Base plate of a gantry's far carriage, 400 a year. Datum: rail centreline (x outward) and carriage middle (y rearward).

Four M8 roller axles stand at (±53.15, ±150). A drive's pinion and four diagonal screw heads fill a 60.5 mm circle at (38.5, −50) and swing 1.8 mm, mostly in x; its M6 screws are at (23.5, −2) and (19.5, −94), its 10 mm spring post at (65.5, −104), and its guard's M4 screws at (50, −12) and (50, −88). The beam's foot takes M6 screws at x −47 and −18, y 4 and −104. A 10 mm rod along y = −65, dipping 2.5 mm below the plate's top, reaches x = −58. Cover sheets lie against x = −88.5 and 78.5, with M4 screws at y = ±160. Buffers with M4 studs sit at x = −8, y = −175 and 245. It carries 400 N, and the drive pushes with 600 N.

Nearly everything here is a hole in one plane, so it is a flat plate: 6061-T6, laser cut, then reamed and tapped. At 10 mm thick it gives the M8 axles 10 mm of thread and leaves 3 mm of metal either side of the M4 threads in its edges.

The body is 167 × 350 mm and fills the space between the cover sheets. Only the rear buffer lies further out, so a tail 30 mm wide and 70 mm long carries it and the rest of the plate stays short.

A 64 mm window clears the drive's 60.5 mm circle by 1.75 mm; the diagonal heads need 1.6 mm of it to swing. It leaves 8 mm to the outer edge. A notch 14 mm wide runs in to x = −57, which clears the rod by 1 mm at its end and 2 mm on each side.

The outline is chamfered 0.3 mm above and below on the mill, for hands.

The part in CadQuery (millimetres):

```python
"""Far plate. z = 0 is the top of the rail, 2 below the plate."""

import cadquery as cq

STAGGER = 50  # the right rail and the far carriage lie so much further back
PITCH = {3: 0.5, 4: 0.7, 5: 0.8, 6: 1, 8: 1.25, 10: 1.5, 12: 1.75, 16: 2}
CORE = {3: 2.5, 4: 3.3, 5: 4.2, 6: 5, 8: 6.8, 10: 8.5, 12: 10.2, 16: 14}
EDGE_BREAK = 0.3  # on cut edges that a hand meets, where the piece is too large to tumble: carriage plates are chamfered, sheets and sawn ends are brushed by hand
MODULE = 1.5
RACK_W = 15
PINION_TEETH = 20
PINION_R = MODULE * PINION_TEETH / 2
RAIL_W = 70
RAIL_STEP = -10  # the rack's back
RAIL_PITCH_LINE = RAIL_STEP - RACK_W + MODULE
ROD_D = 10
ROD_SUNK = 2.5
RAIL_ROD_X = RAIL_W / 2 - ROD_SUNK
STOP_X = 8
PLATE_T, PLATE_Z = 10, 2
PLATE_TOP = PLATE_Z + PLATE_T
CARRIAGE_L = 350
WHEELBASE = 300
WHEEL_TO_ROD = 20.65
WHEEL_X = RAIL_ROD_X + WHEEL_TO_ROD
CARRIAGE_TAIL, TAIL_W = 70, 30  # carries the rear buffer: two gantries meet on their buffers, with their covers 26 apart
X_BUFFERS_Y = (-CARRIAGE_L / 2, CARRIAGE_L / 2 + CARRIAGE_TAIL)
BEAM_X = 60
BEAM_ROD_Y = -15
SOLE_HOLES = [(x, y) for x in (-13, -42) for y in (-54, 54)]
GAUGE_FLOAT = 2
WINDOW_D = 64
PIVOT = (-48, -PINION_R)
KEEP_SCREW = (44, -19)
GUARD_SCREWS = [(-38, 11.5), (38, 11.5)]
SPRING_X = 54
POST_Y = 27
POST_SHANK = 10
SHEET = 1.5
FAR_X = (-90, 80)
LUG_Y = 160
BOTH = (-1, 1)


def tap_blind(plate, side, points, d, depth):
    """A thread of that depth, in a hole that goes three pitches further."""
    for point in points:
        plate = (
            plate.copyWorkplane(cq.Workplane(side, origin=point))
            .pushPoints([(0, 0)])
            .cboreHole(CORE[d], d, depth, depth + 3 * PITCH[d])
        )
    return plate


TOP = cq.Workplane("XY", origin=(0, 0, PLATE_TOP))
FAR_DRIVE = cq.Workplane(
    cq.Plane(
        origin=(PINION_R - RAIL_PITCH_LINE, -STAGGER, PLATE_TOP),
        xDir=(0, -1, 0),
        normal=(0, 0, 1),
    )
)

edges = (FAR_X[0] + SHEET, FAR_X[1] - SHEET)

tail = (
    cq.Workplane("XY", origin=(-STOP_X, CARRIAGE_L / 2, PLATE_Z))
    .rect(TAIL_W, 2 * CARRIAGE_TAIL)
    .extrude(PLATE_T)
)
plate = (
    cq.Workplane("XY", origin=(sum(edges) / 2, 0, PLATE_Z))
    .rect(edges[1] - edges[0], CARRIAGE_L)
    .extrude(PLATE_T)
    .union(tail)
    .edges("|Z")
    .fillet(5)
)

# room for the beam's bottom rod
rod_room = (
    cq.Workplane("XY", origin=(edges[0], BEAM_ROD_Y - STAGGER, 0))
    .rect(2 * (GAUGE_FLOAT + 1 - BEAM_X - edges[0]), ROD_D + 4)
    .extrude(PLATE_TOP)
    .edges("|Z")
    .fillet(2)
)
plate = plate.cut(rod_room)

# A chamfer round the outline, above and below
plate = plate.faces("|Z").edges().chamfer(EDGE_BREAK)

# Window and holes for the sprung drive
plate = (
    plate.copyWorkplane(FAR_DRIVE)
    .pushPoints([(0, 0)])
    .hole(WINDOW_D)
    .pushPoints([PIVOT, KEEP_SCREW])
    .hole(6)
    .pushPoints(GUARD_SCREWS)
    .hole(4)
    .pushPoints([(SPRING_X, POST_Y)])
    .hole(POST_SHANK)
)

# Rollers and the beam's sole
plate = (
    plate.copyWorkplane(TOP)
    .pushPoints([(x * WHEEL_X, y * WHEELBASE / 2) for x in BOTH for y in BOTH])
    .hole(8)
    .pushPoints([(-BEAM_X - x, y - STAGGER) for x, y in SOLE_HOLES])
    .hole(6)
)

# Buffers, then the lugs on both sides
for y, side in zip(X_BUFFERS_Y, ("XZ", "ZX")):
    plate = tap_blind(plate, side, [(-STOP_X, y, PLATE_Z + PLATE_T / 2)], 4, 10)
for x, side in zip(edges, ("ZY", "YZ")):
    plate = tap_blind(plate, side, [(x, y * LUG_Y, PLATE_Z + PLATE_T / 2) for y in BOTH], 4, 10)

result = plate
```
